Where a generator's flat cover meets its front panel there is a long seam, through which RF could leak. This part joins the two, once at the top and once at the bottom.

Datum: the corner between the cover's inner face and the panel's back, at mid-width.
- Panel: M3 studs at x ±45 and ±145, 8 mm from the cover's face, with nuts 5.5 mm across flats.
- Cover: M3 screws from outside at x −130, 0 and 130, 10 mm behind the panel. They must find a thread, since nobody can reach inside.
- Air holes in the panel begin 11.7 mm from the cover's face.
- A case lip leaves room only as far as x −162.
- At the bottom, a floor lies 6 mm above the cover's face.
- Good electrical contact with both neighbours, which are of painted aluminium; 600 a year.

Two flat faces at right angles call for an angle. It is laser cut from 1.5 mm DC01 steel, folded and zinc plated; the plating conducts, but the neighbours' paint doesn't. Both laps carry current only if the panel and the cover are masked before painting where the part lies: 320 mm long, 11.5 mm high on the panel and 16 mm deep on the cover.

The leg on the panel is 11.5 mm high and ends just short of the air holes, with room for the nuts. Its four 3.4 mm holes slip over the studs. The leg on the cover is 16 mm deep and holds three clinch nuts, so the cover's screws go in blind. Leg and nuts together stand 3 mm high, which leaves 3 mm under the floor for the screws' ends.

At 320 mm the part ends 2 mm short of the case lip. It is symmetrical about its middle, so the same piece turns over for the top.

The model, in build123d:

```python
"""Cover ledge. The origin is the brief's datum; y runs along the seam (the brief's x), x back from the panel, z inward from the cover."""

from build123d import *

SHEET = 1.5
REAR_LIP = 16
CLEAR = {2.5: 2.9, 3: 3.4, 4: 4.5, 5: 5.5}
SHANK = {3: 4.2, 4: 5.4}  # holes for clinch nuts and standoffs
COVER_XS = (-130, 0, 130)
LIP_SCREW_Y = 10
LIP_SCREWS = [(x, LIP_SCREW_Y) for x in COVER_XS]
LEDGE_L, LEDGE_H, LEDGE_HOLE, LEDGE_XS = 320, 11.5, 8, (-145, -45, 45, 145)
X = Vector(1, 0, 0)
Z = Vector(0, 0, 1)
ORIGIN = [(0, 0)]
STANDING = (Align.CENTER, Align.CENTER, Align.MIN)


def block(x, y, z, mode=Mode.ADD):
    """A box between the limits on each axis."""
    with Locations((min(x), min(y), min(z))):
        Box(*(abs(b - a) for a, b in (x, y, z)), align=Align.MIN, mode=mode)


def bosses(d, span, points=ORIGIN, plane=Plane.XY, mode=Mode.ADD):
    """Cylinders between two heights over a plane."""
    with Locations(plane.offset(min(span))), Locations(*points):
        Cylinder(d / 2, max(span) - min(span), align=STANDING, mode=mode)


def holes(d, span, points=ORIGIN, plane=Plane.XY):
    bosses(d, span, points, plane, Mode.SUBTRACT)


def flange(corner, out, up, length, height, t):
    """A square bend and its leg. corner: the middle of the outer edge, as if sharp; out: the way the flat ran."""
    with BuildSketch(Plane(corner, x_dir=out, z_dir=out.cross(up))) as section:
        with Locations((-2 * t, 2 * t)):
            Circle(2 * t)
            Circle(t, mode=Mode.SUBTRACT)
        Rectangle(2 * t, 2 * t, align=(Align.MAX, Align.MIN), mode=Mode.INTERSECT)
        with Locations((0, 2 * t)):
            Rectangle(t, height - 2 * t, align=(Align.MAX, Align.MIN))
    extrude(section.sketch, length / 2, both=True)


def angle(length, height, width):
    block((0, SHEET), (-length / 2, length / 2), (2 * SHEET, height))
    flange((0, 0, 0), -Z, X, length, width, SHEET)


with BuildPart() as ledge:
    angle(LEDGE_L, LEDGE_H, REAR_LIP)
    holes(CLEAR[3], (0, SHEET), [(x, LEDGE_HOLE) for x in LEDGE_XS], Plane.YZ)
    holes(SHANK[3], (0, SHEET), [(y, x) for x, y in LIP_SCREWS])

result = ledge.part
```
